A servo motor's shaft carries its rotor, brake hub and encoder, and drives the customer's machine. Positions count rearwards from the flange face.

- Shaft end: 28 h6 from −63 to −8, key 8 × 7 × 50, M8 in the tip; a 30 mm seal may run behind it.
- Front bearing 30 × 72 × 19 at 5 to 24, fixed both ways; rear bearing 20 × 42 × 12 at 259.5, floating, pressed on from the rear.
- Rotor core: 34.1 mm bore, 40 to 200, with a 5 mm wide inward tab; 4 mm rings pressed on at both ends.
- Brake hub: 30 mm bore, 204.5 to 225.3, key 8 × 7 × 18, 24 N m, held by a circlip.
- Encoder hub: 10 mm bore, 13 mm deep, against a shoulder at 282; M5 bolt.
- Loads: 47.6 N m peak; 1,176 N radial at −36; 392 N axial; 5,000 rpm.
- 3,000 a year.

Core, brake hub, rear bearing and encoder go on from the rear, so the diameters fall that way from a 38 mm collar: 34 for the core, 30 for the hub, 25, 20 for the bearing and 10 for the encoder. The collar also backs the front bearing, and a circlip groove holds that bearing from the other side.

I turn it from C45 bar, mill the keyways and grind the journals between centres, with a relief 0.25 mm deep at each shoulder for the wheel.

The side load bends the shaft most round the front bearing. At that bearing's rear edge, 57 N m on the 29.5 mm relief makes 23 MPa. At the output keyway, taking only the 24 mm that the 4 mm slot leaves, the peak torque makes 17.5 MPa of shear. Both are low for C45.

The core's keyway is 5.1 mm wide and runs out over the smaller hub seat, so the tabbed sheets slide straight in. All three keyways are in line.

CAD program (build123d, mm):

```python
"""Shaft."""

import functools
import math
from build123d import *

SLIP = 0.04
STUB_PLAY = 0.01
SEAT = 0.01  # oversize of a k5 bearing journal
TIGHT = 0.02  # interference of keys in their P9 keyways
LEAD_IN = 0.5
DRILL_POINT = 140
PITCH = {2.5: 0.45, 3: 0.5, 4: 0.7, 5: 0.8, 6: 1, 8: 1.25}
CENTRE_SINK = 1.25  # mouth of a 60 degree centre over its thread
FRONT_BEARING, FRONT_BEARING_Z = (30, 72, 19), 5  # 6306
REAR_BEARING = (20, 42, 12)
REAR_BEARING_Z = 259.5
CORE_Z = 40
CORE_TAB = (5, 2)
CORE_PLAY = 0.1
BALANCE_T = 4
SHAFT_D, SHAFT_TIP_Z, SHAFT_SHOULDER_Z, TIP_THREAD, TIP_CHAMFER = 27.99, -63, -8, 16, 1  # 28 h6, M8 in the tip
KEY_W = 8
KEY_L = 50
KEYWAY_DEPTH = 4
KEY_Z = -36
COLLAR_D, CORE_SEAT_D, HUB_SEAT_D, NECK_D, NECK_Z, STUB_D = 38, 34, 30, 25, 231, 10
HUB_Z, HUB_L, HUB_KEY_L, STUB_Z, SHAFT_END_Z, STUB_THREAD = 204.5, 20.8, 18, 282, 294, 8.5  # the hub also backs the rear balance ring
RELIEF_L, RELIEF_DEPTH, RELIEF_R = 2.5, 0.25, 0.6  # grinding undercut at each shoulder
CLIP_GROOVE = 28.6
CLIP_SLOT = 1.6
RETAINER_Z = FRONT_BEARING_Z + FRONT_BEARING[2]
TOP = (Align.CENTER, Align.CENTER, Align.MAX)


def tan(angle):
    return math.tan(math.radians(angle))


def outline(points, plane=Plane.XY):
    """A face through points (u, v); a third number rounds that corner."""
    with BuildSketch(plane) as sketch:
        Polygon(*[p[:2] for p in points], align=None)
        for u, v, *radius in points:
            if radius:
                fillet(sketch.vertices().sort_by_distance((u, v, 0))[0], radius[0])
    return sketch.sketch


def section(points):
    """Half of a round piece, from (radius, z) points, to revolve about z."""
    return outline(points, Plane.XZ)


def ring(inner, outer, z0, z1, edge=0):
    """The section of a plain ring, with its four edges chamfered."""
    a, b = inner / 2, outer / 2
    if not edge:
        return section([(a, z0), (b, z0), (b, z1), (a, z1)])
    return section([(a + edge, z0), (b - edge, z0), (b, z0 + edge), (b, z1 - edge), (b - edge, z1), (a + edge, z1), (a, z1 - edge), (a, z0 + edge)])


def drill_depth(size, thread):
    """How deep the tap drill's full diameter goes for a blind thread."""
    return round(thread + 2 * PITCH[size], 1)


def point_length(d):
    return d / 2 / tan(DRILL_POINT / 2)


@functools.cache
def blind_hole(d, depth):
    """A drilled hole that goes down from z = 0."""
    with BuildPart() as hole:
        revolve(section([(0, 0), (d / 2, 0), (d / 2, -depth), (0, -depth - point_length(d))]), Axis.Z)
    return hole.part


@functools.cache
def tapped_hole(size, thread):
    """A blind tapped hole that goes down from z = 0."""
    with BuildPart() as hole:
        add(blind_hole(size - PITCH[size], drill_depth(size, thread)))
        Cylinder(size / 2, thread, align=TOP)
    return hole.part


def from_front(z):
    """A face that looks toward the shaft's tip. Patterns on it are mirrored in y."""
    return Plane((0, 0, z), x_dir=(1, 0, 0), z_dir=(0, 0, -1))


HUB_CLIP_Z = HUB_Z + HUB_L
FRONT_JOURNALS = [(SHAFT_D, SHAFT_TIP_Z, SHAFT_SHOULDER_Z), (FRONT_BEARING[0] + SEAT, SHAFT_SHOULDER_Z, RETAINER_Z)]
REAR_JOURNALS = [(STUB_D - STUB_PLAY, SHAFT_END_Z, STUB_Z), (REAR_BEARING[0] + SEAT, STUB_Z, REAR_BEARING_Z), (NECK_D, REAR_BEARING_Z, NECK_Z), (HUB_SEAT_D - SLIP / 2, NECK_Z, HUB_Z),
                 (CORE_SEAT_D, HUB_Z, CORE_Z - BALANCE_T)]
CLIP_GROOVES = [(FRONT_BEARING_Z - CLIP_SLOT, FRONT_BEARING_Z), (HUB_CLIP_Z, HUB_CLIP_Z + CLIP_SLOT)]
KEYWAYS = [(KEY_Z, KEY_L, KEY_W - TIGHT, round(SHAFT_D) / 2 - KEYWAY_DEPTH), (HUB_Z + HUB_L / 2, HUB_KEY_L, KEY_W - TIGHT, HUB_SEAT_D / 2 - KEYWAY_DEPTH),
           ((CORE_Z + HUB_Z) / 2 - 0.5, HUB_Z - CORE_Z + CORE_TAB[0] + 1, CORE_TAB[0] + CORE_PLAY, CORE_SEAT_D / 2 - CORE_TAB[1])]


def journal_profile(journals, stock=0):
    """Half of the shaft's outline, from one end to the collar; stock is what the lathe leaves for the grinder."""
    points = []
    for d, end, shoulder in journals:
        way, r = math.copysign(1, shoulder - end), d / 2
        edge = TIP_CHAMFER if end == SHAFT_TIP_Z else 0.4
        points += [(r - edge, end), (r + stock, end + way * (edge + stock)), (r + stock, shoulder - way * (RELIEF_L + stock * RELIEF_L / 2 / RELIEF_DEPTH)),
                   (r - RELIEF_DEPTH, shoulder - way * RELIEF_L / 2), (r - RELIEF_DEPTH, shoulder, RELIEF_R)]
    return [*points, (COLLAR_D / 2 - LEAD_IN, shoulder), (COLLAR_D / 2, shoulder + way * LEAD_IN)]


with BuildPart() as shaft:
    revolve(section([(0, SHAFT_TIP_Z), *journal_profile(FRONT_JOURNALS), *journal_profile(REAR_JOURNALS)[::-1], (0, SHAFT_END_Z)]), Axis.Z)
    for z0, z1 in CLIP_GROOVES:
        revolve(ring(CLIP_GROOVE, COLLAR_D, z0, z1), Axis.Z, mode=Mode.SUBTRACT)
    for z, length, width, floor in KEYWAYS:
        with BuildSketch(Plane.YZ.offset(floor)), Locations((0, z)):
            SlotOverall(length, width, rotation=90)
        extrude(amount=COLLAR_D / 2, mode=Mode.SUBTRACT)
    for face, size, thread in ((from_front(SHAFT_TIP_Z), 8, TIP_THREAD), (Plane.XY.offset(SHAFT_END_Z), 5, STUB_THREAD)):
        with Locations(face):
            add(tapped_hole(size, thread), mode=Mode.SUBTRACT)
            Cone(0, CENTRE_SINK * size / 2, CENTRE_SINK * size / 2 / tan(30), align=TOP, mode=Mode.SUBTRACT)

result = shaft.part
```
